Inside a lifter's knee pad, a stiffener spreads the push of both knees, 500 N rearward, onto two upright stays. The stays are 20 mm stainless tube, 236 mm apart. They lean forward while the pad leans back, so they cross the stiffener's plane at about 24°, centred some 50 to 56 mm above the pad's underside. The foam pad is 122 mm high and 350 mm wide at its back, and is pushed on from above. Cleaning fluid can seep in through the pad's fabric cover. Yearly quantity: 1,000.

Joined to stainless stays, and damp at times, the plate is stainless 304 too: it can be TIG-welded to them and needs no coating. It is a flat blank cut by laser from 3 mm sheet.

At 320 × 94 mm it fills most of the pad's back and stays inside the foam. With 500 N spread evenly over its width, the bending at mid-span is 250 × 118 − 1.56 × 160² / 2 = 9.5 N·m. A hole leaves 46 mm of height there, so the stress is 9,500 / (46 × 3² / 6) = 138 MPa, about two thirds of what 304 yields at.

Because the stays cross the plate at a slant, each passes through a slot 20.3 mm wide, open at the bottom and 71 mm deep. That lets the stays enter from below and be welded on both faces, and leaves 23 mm of plate above. The slots are 0.3 mm wider than the tubes, because a tube slightly over its nominal size won't go into a slot of just 20 mm. The outer corners are rounded to 12 mm so that they don't cut the foam. Three 48 mm holes lie between the stays.

The model, in FreeCAD:

```python
"""Knee plate."""

import FreeCAD as App
import Part
from FreeCAD import Vector

SIDES = (1, -1)
POST_X = 118
STAY_D = 20
KNEE_PLATE = (320, 94)
KNEE_PLATE_T = 3
SLIP = 0.3  # a slot over the tube that is welded into it


def rounded_box(width, height, thickness, radius, corner):
    box = Part.makeBox(width, height, thickness, corner)
    middle = corner.z + thickness / 2
    upright = [e for e in box.Edges if abs(e.CenterOfMass.z - middle) < 0.01]
    return box.makeFillet(radius, upright)


def knee_plate(thickness):
    width, height = KNEE_PLATE
    plate = rounded_box(width, height, thickness, 12, Vector(-width / 2, 8, 0))
    cutters = []
    slot = STAY_D + SLIP
    for s in SIDES:
        corner = Vector(s * POST_X - slot / 2, -79, -1)
        cutters.append(rounded_box(slot, 2 * 79, thickness + 2, 3, corner))  # the stays pass through, and are welded on both sides
    for x in (-64, 0, 64):
        cutters.append(Part.makeCylinder(24, thickness + 2, Vector(x, 8 + height / 2, -1)))
    return plate.cut(cutters)


result = knee_plate(KNEE_PLATE_T)
Part.show(result)
```
